Each fork of a 1,000 kg stacker is built on two upright plates 100 mm apart, which run on up the carriage. Design the one nearer the truck's middle. Lengths count from the rear face of the fixed mast's base, towards the tips; heights from the floor, forks down.

The fork's 6 mm top skin has its upper face at 85 mm; with its pallet clearance the fork may be 55 mm deep. A separate nose starts at 1,052. The carriage's 15 mm front plate has its inner face at 105 and rises above the skin. The mast's base is 55 mm high and lies in front of 0; the plate's upper part must come down over it. A chain yoke, 20 mm thick, joins this plate at 300 to 320 mm up and lifts with 5.6 kN. A sensor cable crosses at 75, 200 mm up.

Load: 2.45 kN at 720; 200 a year.

An L in one piece carries the load round the heel without a weld in the corner. The blade fills the height under the skin, from 30 to 79 mm. At the front plate it bends under 2.45 kN x 615 mm = 1.5 kN m. With 20 mm thickness it has 8,000 mm³ and sees 188 MPa before the skin helps, so the steel is S355.

The shank is 120 mm wide and rises to 345 mm, 25 above the yoke. Its foot steps up to 60 mm over the mast's base and clears it by 5 with the forks down. The inner corner has R6.

Towards the tip the moment fades, so the last 200 mm taper to 15 mm deep. The blade ends at 1,042, 10 short of the nose. A 24 mm hole lets the cable through the shank.

The outline is laser-cut. Both forks use the same plate.

The part in FreeCAD (millimetres):

```python
"""Inner spine, lying flat: x is the brief's length plus 840, y the height above the floor."""

import math
import FreeCAD as App
import Part
from FreeCAD import Vector

EDGE_BREAK = 0.5  # radius of the cut edges that a hand meets; they are dressed at the bench before coating
MAST_Y = 865
INNER_LOW = 58
SOLE_BACK = 840
FORK_L = 1150
FORK_H = 55
FORK_T = 6
FORK_TOP = 85
HEEL = 960
SPINE_T = 20
APRON_T = 15
YOKE_Z = 300
NOSE_L = 218
APRON_Y = HEEL - APRON_T
SPINE_WAY = (915, 200)


def outline(corners):
    """A face through corners (u, v) or (u, v, radius)."""
    points = [Vector(c[0], c[1], 0) for c in corners]
    starts, ends, arcs = [], [], []
    for i, corner in enumerate(corners):
        point = points[i]
        if len(corner) < 3:
            starts.append(point)
            ends.append(point)
            arcs.append(None)
            continue
        r = corner[2]
        back = (points[i - 1] - point).normalize()
        onward = (points[(i + 1) % len(points)] - point).normalize()
        half = back.getAngle(onward) / 2
        reach = r / math.tan(half)
        start, end = point + back * reach, point + onward * reach
        middle = point + (back + onward).normalize() * (r / math.sin(half) - r)
        starts.append(start)
        ends.append(end)
        arcs.append(Part.Arc(start, middle, end).toShape())

    edges = []
    for i in range(len(points)):
        edges.append(Part.LineSegment(ends[i - 1], starts[i]).toShape())
        if arcs[i]:
            edges.append(arcs[i])
    return Part.Face(Part.Wire(edges))


def spine_outline(front, top):
    """An L of plate: the blade inside a fork, and the shank ahead of the apron."""
    low, high, tip = FORK_TOP - FORK_H, FORK_TOP - FORK_T, HEEL + FORK_L - NOSE_L - 10
    return outline([
        (front, INNER_LOW + 2, 10),
        (SOLE_BACK + 5, INNER_LOW + 2, 5),
        (SOLE_BACK + 15, low, 10),
        (tip - 200, low),
        (tip, high - 15),
        (tip, high),
        (APRON_Y, high, FORK_T),
        (APRON_Y, top, 10),
        (front, top, 20),
    ])


plate = spine_outline(MAST_Y - 40, YOKE_Z + 45).extrude(Vector(0, 0, SPINE_T))

# Rounds the sheet's outline on both sides, but not its holes under 30 across
rims = [e for e in plate.Edges if abs(e.CenterOfMass.z - SPINE_T / 2) > 1]
plate = plate.makeFillet(EDGE_BREAK, rims)

hole = Part.makeCylinder(24 / 2, SPINE_T + 2, Vector(SPINE_WAY[0], SPINE_WAY[1], -1))
result = plate.cut(hole)
Part.show(result)
```
